Design the frame of a keystone data jack. It guides an RJ45 plug, holds a soldered insert slid in from the rear, and clips into a panel. In mm; y forward from the rear, z up from the underside.

- Panel: 14.7 x 19.3 opening, 1.5 to 1.9 thick; finger release under 30 N.
- Nose: 14.5 x 16.0, face at y 31.2.
- Plug: cavity 11.9 x 6.8, floor z 8.65; latch slots 6.3 and 4.06; catch 2.4 behind the face, body stop 6.0 or more behind that.
- Board: 1.0 thick, 13.3 wide from y 1.35 to 16.4, then a tongue 11.2 wide to y 25.6; underside z 4.85, tails 0.5 below.
- Contact holder: 11.6 wide, z 4.85 to 7.45, to y 27; at its rear, y 19.35 to 20.45, a screen 8.0 wide rises to z 10.75.
- Eight spring tips: pitch 1.02, wire 0.5, y 21.6, held below z 10.9, dipping 0.6; noses reach y 29.85.
- Terminal block: 13.6 wide between the tray's walls, with ledges 16.3 wide over them from z 11.3, and a rear skirt, y 0 to 1.15, down to z 1.5; side snaps 0.5 proud, y 1.6 to 3.4, z 7.6 to 9.6.

Loads: 100 N down on the board, 50 N rearward. Indoors, V-0, several colours, no mould lifters; 2,000,000 a year.

One moulding in ABS V0 does the guiding, holding and clipping, and takes the colour. The mould opens along the plug's axis, with slides below and at the sides.

- **Panel:** two lugs 1.3 high hook one edge, and a latch arm 11.6 wide and about 1.6 thick snaps over the other. Pressed at its ridge behind the panel, it needs about 18 N for the 1.1 that frees the barb. A rib limits its travel.
- **Plug:** a window through the back wall lets a straight core shape the catch, so no lifter is needed. The stop stands 6.5 behind it.
- **Springs:** comb slots narrow from 0.8 to 0.6, which gathers each tip and then guides it. They are 1.4 deep, so a tip that dips 0.6 stays inside.
- **Insert:** ledges at z 4.85 carry the board's edges under the blow. A sump below leaves at least 0.29 under the tails. A tunnel takes the holder with 0.15 a side at its open end, and windows in the side walls catch the snaps.

The cavity is 12.0 x 6.95 at the mouth, so that draft doesn't pinch the plug deeper in.

CAD program (CadQuery, mm):

```python
"""Housing."""

from math import cos, radians, sin, tan
import cadquery as cq

DRAFT, WALL, EDGE_R, CORE_R, MARK_DEPTH = 0.5, 1.1, 0.2, 0.3, 0.05
PLAY, STEP = 0.15, 0.05  # between moulded pieces; between neighbouring faces of one
LEAN = tan(radians(DRAFT))
FACE_W, FACE_H, FACE_Y, ROOF = 14.5, 16, 31.2, 19.4  # keystone face
BELLY, CHIN_Y, SEAM_X = 2.85, 26, 6.5
COLLAR_X, COLLAR_Y, COLLAR_T, EAR_R, EAR_Z = 8.2, 16.9, 2, 2.3, (5, 17.3)
PANEL_BACK = COLLAR_Y + COLLAR_T + EAR_R
PANEL_FRONT = PANEL_BACK + 2  # keystone opening 14.7 x 19.3 in a panel 1.5 to 1.9 thick
LUG_X, LUG_H, LUG_FLAT, LUG_L = (0.9, 6.3), 1.3, 0.4, 1.8
LATCH_X, BARB, BARB_FLAT, BARB_END = 5.8, 0.9, 0.2, 24.5
LATCH_ROOT, LATCH_TIP, LATCH_LEAD, LATCH_TOP, LATCH_R = 10, 25.8, 1.1, (1.55, 1.4), 0.4
LATCH_SET = 0.3
BARB_X = 3
RIB_X, RIB_Z, RELIEF_Y, RELIEF_Z = 1.5, 2.4, 24.5, 3.25
TRAY_X, TRAY_TOP, TRAY_R, CORNER_R = 8.15, 11.3, 0.9, 0.3
TRAY_IN, FLOOR = 6.9, 1.2  # half the width between the side walls; top of the floor
SEAT_X, SUMP_Z, SUMP_X, SUMP_END = 6.1, 3.85, 4.6, 24.3
OPEN_X, OPEN_TOP, OPEN_DEPTH, OPEN_SLOPE = 7.35, 18.75, 0.8, 30
BAY_X, CEILING, BACK_Y, CORING_X, CORING_Z = 6.2, 18.3, 19.2, (4.3, 6.1), 16.8
EJECTOR_D, EJECTOR_X, EJECTOR_Z, ROOF_MARK_D, ROOF_MARK_Y = 2.4, 4.5, 14.8, 0.9, 18.6
PORT_W, PORT_H, PORT_Z = 12, 6.95, 8.65
KEY_W, KEY_TOP, LEVER_W = 6.42, 17.1, 4.06
CATCH_Y, STOP_Y, PORT_END, KEY_END = FACE_Y - 2.4, FACE_Y - 8.9, FACE_Y - 10.8, FACE_Y - 10.9
PINS = {n: (n - 4.5) * 1.02 for n in range(1, 9)}
COMB_X, COMB_H, COMB_L, COMB_SLOT, COMB_FLANK, STOP_X, STOP_H = 4.05, 1.4, 1, 0.8, 86, 5.2, 1.4
TUNNEL_X, TUNNEL_Z, TUNNEL_END, HATCH_X, HATCH_TOP, HOOD_Y, HOOD_Z = 5.95, (4.75, 7.6), 30.1, 4.3, 9, 28.9, 7.8
SNAP_L = 1.8
SNAP_Y = 2.5
SNAP_Z = (7.6, 9.6)
BOARD_Z = 4.85
BOARD_T = 1
BOARD_Y = (1.35, 16.4)
BOARD_TOP = BOARD_Z + BOARD_T
WIRE = 0.5  # spring temper; the stock size next to the 0.45 to 0.495 that IEC 60603-7 prefers
BEND_R = 1
NOSE_Z = 6.4
ARM_SLOPE = 24.5
ARM_L = 8.1
ARM_Z = NOSE_Z + BEND_R * cos(radians(ARM_SLOPE))
COMB_TOP = ARM_Z + ARM_L * sin(radians(ARM_SLOPE)) + WIRE / 2 * cos(radians(ARM_SLOPE))


def across(y):
    """The plane across the jack at y. It faces the rear."""
    return cq.Workplane("XZ", origin=(0, y, 0))


def span(plane, u0, u1, v0, v1):
    """A rectangle between its edges."""
    return plane.moveTo((u0 + u1) / 2, (v0 + v1) / 2).rect(u1 - u0, v1 - v0)


def band(y, x, v0, v1):
    """A rectangle from -x to x, across the jack at y."""
    return span(across(y), -x, x, v0, v1)


def profile(points, x=0):
    """A side view of the jack, drawn at x."""
    return cq.Workplane("YZ", origin=(x, 0, 0)).polyline(points).close()


def plug_room():
    """The RJ45 cavity: the plug's body, its latch and nose, and the slot for the latch's lever."""
    room = band(FACE_Y, PORT_W / 2, PORT_Z, PORT_Z + PORT_H).extrude(FACE_Y - PORT_END, taper=DRAFT)
    room = room.union(band(FACE_Y, KEY_W / 2, PORT_Z + WALL, KEY_TOP).extrude(FACE_Y - KEY_END, taper=DRAFT))
    room = room.union(band(FACE_Y, LEVER_W / 2, PORT_Z + PORT_H, CEILING).extrude(FACE_Y - CATCH_Y))
    # the comb stands out from the back wall and stops the plug
    return room.cut(band(KEY_END, STOP_X, PORT_Z, COMB_TOP + STOP_H).extrude(KEY_END - STOP_Y, taper=DRAFT))


nose_l = FACE_Y - COLLAR_Y
rise = nose_l * LEAN
port = plug_room()

# Collar with its four ears, and the nose, whose flanks are parallel to pass the panel's opening
housing = (
    span(cq.Workplane("YZ"), COLLAR_Y, COLLAR_Y + COLLAR_T, 0, ROOF + 1)
    .extrude(FACE_W, both=True)
    .pushPoints([(COLLAR_Y + COLLAR_T, z) for z in EAR_Z])
    .circle(EAR_R)
    .extrude(FACE_W, both=True)
    .intersect(band(COLLAR_Y, COLLAR_X, BELLY, ROOF + rise).extrude(-nose_l, taper=DRAFT))
)
chin = (CHIN_Y, BELLY + (CHIN_Y - COLLAR_Y) * LEAN)
nose = (
    profile([(COLLAR_Y, BELLY), chin, (FACE_Y, ROOF - FACE_H), (FACE_Y, ROOF), (COLLAR_Y, ROOF + rise)])
    .extrude(FACE_W / 2, both=True)
    .edges(">>Z[-2]")
    .fillet(2 * EDGE_R)
    .faces(">Y")
    .edges()
    .fillet(EDGE_R)
)
housing = housing.union(nose)

# Roof: it falls to the rear between two seams, behind the fixed lugs
housing = housing.cut(
    profile([
        (COLLAR_Y, ROOF),
        (PANEL_FRONT, ROOF + (PANEL_FRONT - COLLAR_Y) * LEAN),
        (PANEL_FRONT, ROOF + 1),
        (COLLAR_Y, ROOF + 1),
    ]).extrude(SEAM_X, both=True)
)
for x in (LUG_X[0], -LUG_X[1]):
    housing = housing.union(
        profile([
            (PANEL_FRONT, ROOF),
            (PANEL_FRONT + LUG_L, ROOF),
            (PANEL_FRONT + LUG_FLAT, ROOF + LUG_H),
            (PANEL_FRONT, ROOF + LUG_H),
        ], x).extrude(LUG_X[1] - LUG_X[0])
    )
# round tool mark
housing = housing.cut(cq.Workplane(origin=(0, ROOF_MARK_Y, ROOF)).cylinder(MARK_DEPTH, ROOF_MARK_D / 2))

# Tray
tray = (
    cq.Workplane()
    .box(2 * TRAY_X, COLLAR_Y, TRAY_TOP - PLAY, centered=(True, False, False))
    .edges("|Y and <Z")
    .fillet(TRAY_R)
    .faces("<Y")
    .edges("not >Z")
    .fillet(CORNER_R)
)
housing = housing.union(tray)
tray_end = TRAY_IN - COLLAR_Y * LEAN
housing = housing.cut(
    cq.Workplane(origin=(0, 0, BOARD_Z))
    .polyline([(-TRAY_IN, 0), (TRAY_IN, 0), (tray_end, COLLAR_Y), (-tray_end, COLLAR_Y)])
    .close()
    .extrude(TRAY_TOP)
)
for x, z, end in ((TRAY_IN, FLOOR, BOARD_Y[0]), (SEAT_X, FLOOR, LATCH_ROOT - WALL), (SEAT_X, SUMP_Z, COLLAR_Y), (SUMP_X, SUMP_Z, SUMP_END)):
    # room for the block's skirt and the solder tails
    housing = housing.cut(band(0, x, z, BOARD_TOP).extrude(-end, taper=DRAFT))
# windows for the block's snaps, where the side walls spread at their open end
housing = housing.cut(
    span(cq.Workplane("YZ"), SNAP_Y - SNAP_L / 2 - STEP, SNAP_Y + SNAP_L / 2 + PLAY, SNAP_Z[0] - PLAY, SNAP_Z[1] + PLAY)
    .extrude(TRAY_X, both=True)
)

# Panel latch: an arm in a recess of the tray, two barbs, and a ridge that bears on the panel's back
housing = housing.cut(band(COLLAR_Y, LATCH_X + WALL, -BARB, BELLY).extrude(COLLAR_Y - LATCH_ROOT, taper=DRAFT))
# the tip leads in well above the panel's edge as the jack swings about its lugs
housing = housing.union(
    profile([
        (LATCH_ROOT, 0),
        (PANEL_FRONT, -LATCH_SET),
        (BARB_END, -LATCH_SET),
        (LATCH_TIP, LATCH_LEAD),
        (LATCH_TIP, LATCH_TOP[1]),
        (LATCH_ROOT, LATCH_TOP[0]),
    ]).extrude(LATCH_X, both=True)
)
housing = housing.edges(cq.selectors.NearestToPointSelector((0, LATCH_ROOT, LATCH_TOP[0]))).fillet(LATCH_R)
for x in (BARB_X, -LATCH_X):
    housing = housing.union(
        profile([
            (PANEL_FRONT, 0),
            (PANEL_FRONT, -BARB),
            (PANEL_FRONT + BARB_FLAT, -BARB),
            (BARB_END, -LATCH_SET),
        ], x).extrude(LATCH_X - BARB_X)
    )
housing = housing.union(
    cq.Workplane(origin=(0, PANEL_BACK - WALL, -BARB)).box(2 * BARB_X, WALL, BARB, centered=(True, False, False))
)
# a rib stops the latch while the lugs still hook over the panel by half
housing = housing.union(band(LATCH_ROOT, RIB_X, RIB_Z, BELLY + WALL / 2).extrude(LATCH_ROOT - PANEL_BACK, taper=DRAFT))
# room for the tip
housing = housing.cut(
    band(FACE_Y, LATCH_X + 2 * PLAY, LATCH_TOP[0] + WALL, RELIEF_Z).extrude(FACE_Y - RELIEF_Y, taper=DRAFT)
)

# Rear opening and its back wall
# the rim slopes in to a full wall
housing = housing.cut(band(COLLAR_Y, OPEN_X, TRAY_TOP, OPEN_TOP).extrude(-OPEN_DEPTH, taper=OPEN_SLOPE))
# a small step in the rim, as wide as the window
housing = housing.cut(band(COLLAR_Y, KEY_W / 2, CORING_Z, OPEN_TOP + 2 * STEP).extrude(-OPEN_DEPTH, taper=OPEN_SLOPE))
housing = housing.cut(band(COLLAR_Y, BAY_X, TUNNEL_Z[0] - STEP, CEILING + STEP).extrude(COLLAR_Y - BACK_Y, taper=DRAFT))
# the window whose far end is the plug's catch
housing = housing.cut(band(BACK_Y, KEY_W / 2, CORING_Z, CEILING).extrude(BACK_Y - CATCH_Y, taper=DRAFT))
coring_x, coring_z = sum(CORING_X) / 2, (CORING_Z + CEILING) / 2
coring = (
    cq.Sketch()
    .push([(-coring_x, coring_z), (coring_x, coring_z)])
    .rect(CORING_X[1] - CORING_X[0], CEILING - CORING_Z)
    .reset()
    .vertices()
    .fillet(CORE_R)
)
housing = housing.cut(across(BACK_Y).placeSketch(coring).extrude(BACK_Y - TUNNEL_END, taper=DRAFT))
# ejector marks
housing = housing.cut(
    across(BACK_Y)
    .pushPoints([(-EJECTOR_X, EJECTOR_Z), (EJECTOR_X, EJECTOR_Z)])
    .circle(EJECTOR_D / 2)
    .extrude(-MARK_DEPTH)
)

# Tunnel for the board's tongue and the holder; the springs rise through a hatch, their noses under a hood
housing = housing.cut(band(BACK_Y, TUNNEL_X, *TUNNEL_Z).extrude(BACK_Y - TUNNEL_END, taper=DRAFT))
housing = housing.cut(band(BACK_Y, HATCH_X, BOARD_TOP, HATCH_TOP).extrude(BACK_Y - HOOD_Y, taper=DRAFT))
housing = housing.cut(
    profile([(HOOD_Y, HOOD_Z), (HOOD_Y, NOSE_Z), (TUNNEL_END, NOSE_Z + BEND_R)]).extrude(COMB_X, both=True)
)

# Plug cavity, and the comb whose flared slots gather and guide the springs' tips
housing = housing.cut(port)
housing = housing.cut(
    band(BACK_Y, COMB_X + 2 * STEP, PORT_Z, COMB_TOP + STEP).extrude(BACK_Y - STOP_Y + COMB_L, taper=DRAFT)
)
housing = housing.cut(band(STOP_Y - COMB_L, COMB_X, PORT_Z, COMB_TOP - COMB_H).extrude(-COMB_L, taper=DRAFT))
flare = 1 / tan(radians(COMB_FLANK))
slot_foot = COMB_SLOT / 2 + STEP * flare  # each slot starts a step down, inside the opening below the comb
slot_tip = COMB_SLOT / 2 - COMB_H * flare
slot = (
    across(STOP_Y - COMB_L)
    .polyline([
        (-slot_foot, COMB_TOP - COMB_H - STEP),
        (slot_foot, COMB_TOP - COMB_H - STEP),
        (slot_tip, COMB_TOP),
        (-slot_tip, COMB_TOP),
    ])
    .close()
    .extrude(-COMB_L, taper=DRAFT)
)
for x in PINS.values():
    housing = housing.cut(slot.translate((x, 0, 0)))

result = housing
```
